A robot's wrist tilts about a barrel that is held from both sides. This part links one end of the joint's axis to the foot of the wrist. The same part serves both sides. Origin: the tilt axis, with x toward the foot.

- Trunnion on the axis: a 20 mm spigot, 5 mm proud; six M8 threads on a 36 mm circle, the first toward x; four 6 mm pin holes on a 38 mm circle, at 30°, 150°, 210° and 330°.
- Foot: a side face 60 mm wide, from x = 110 to 130, in the same plane as the trunnion's face. M8 threads at (120, ±10); 8 mm pin holes at (120, ±23).
- Drive, on one side only: it stands on the plate's outer face, with a 20 mm spigot, 5 mm long, in the plate's bore. Its 12 mm shaft runs on through the bore, and three of the trunnion's M8 screws hold it.
- Torque: 150 N m at peak, all through one side.
- The joint must have no backlash after assembly.
- Outdoors.
- 60 a year.

Both faces lie in one plane, so a flat plate will do: 12 mm 6061-T6, laser-cut, then drilled and reamed in a jig. Its outline runs from a 50 mm radius round the axis to the foot's 60 mm width.

Screws in clearance holes would creep under reversing torque, so slotted spring pins carry it. The plate goes on over the 20 mm spigot alone; the pins are driven in afterwards and take up the scatter of the holes. At the axis, four 6 mm pins take 150 / 0.019 / 4 = 1,970 N each, which presses 27 MPa on the plate. At the foot, two 8 mm pins 46 mm apart take 3,260 N each, or 34 MPa.

The row of holes at the foot is the weakest section. With four holes across a width of 62.6 mm, 3.8 cm³ remain, and 150 N m gives 40 MPa. Anodising protects the plate.

The model, in CadQuery:

```python
"""Wrist cheek."""

import math
import cadquery as cq

LEAD_IN = 0.5
CLEAR = {8: 9}
PIN_HOLE = {6: 6.1, 8: 8.1}  # drilled H12, for ISO 8752 spring pins, which close up and so take the holes' scatter


def polar(radius, angle):
    return radius * math.cos(math.radians(angle)), radius * math.sin(math.radians(angle))


CUP_SCREWS = [polar(18, 60 * k) for k in range(6)]
CUP_PINS = [polar(19, a) for a in (30, 150, 210, 330)]
CHEEK_T = 12
CHEEK_R = 50
CHEEK_PILOT = 20
WRIST_FORK, FORK_T = 110, 20
FORK_SCREWS, FORK_PINS = (-10, 10), (-23, 23)  # across a cheek's foot
TUBE = 60
WRIST_START = WRIST_FORK + FORK_T
CORNER_R = 2

row = WRIST_FORK + FORK_T / 2  # from the axis to the row of the cheek's screws and pins

# The flanks are tangent to the round head and to the foot's corners
cx, cy = WRIST_START - CORNER_R, TUBE / 2 - CORNER_R
flank = math.degrees(math.atan2(cy, cx) + math.acos((CHEEK_R - CORNER_R) / math.hypot(cx, cy)))
hx, hy = polar(CHEEK_R, flank)
fx, fy = polar(CORNER_R, flank)
mx, my = polar(CORNER_R, flank / 2)

# The joint's axis is at the origin, and the foot toward +x.
plate = (
    cq.Workplane("XY")
    .moveTo(hx, hy)
    .threePointArc((-CHEEK_R, 0), (hx, -hy))
    .lineTo(cx + fx, -cy - fy)
    .threePointArc((cx + mx, -cy - my), (WRIST_START, -cy))
    .lineTo(WRIST_START, cy)
    .threePointArc((cx + mx, cy + my), (cx + fx, cy + fy))
    .close()
    .extrude(CHEEK_T)
)

# A bore through the plate, with a lead-in on both faces
plate = (
    plate.cut(cq.Workplane("XY").circle(CHEEK_PILOT / 2).extrude(CHEEK_T))
    .edges("%CIRCLE")
    .edges(cq.selectors.RadiusNthSelector(1))
    .chamfer(LEAD_IN)
)

result = (
    plate.faces(">Z")
    .workplane(origin=(0, 0, CHEEK_T))
    .pushPoints(CUP_SCREWS + [(row, y) for y in FORK_SCREWS])
    .hole(CLEAR[8])
    .pushPoints([(row, y) for y in FORK_PINS])
    .cskHole(PIN_HOLE[8], PIN_HOLE[8] + 2 * LEAD_IN, 90)
    .pushPoints(CUP_PINS)
    .cskHole(PIN_HOLE[6], PIN_HOLE[6] + 2 * LEAD_IN, 90)
)
```
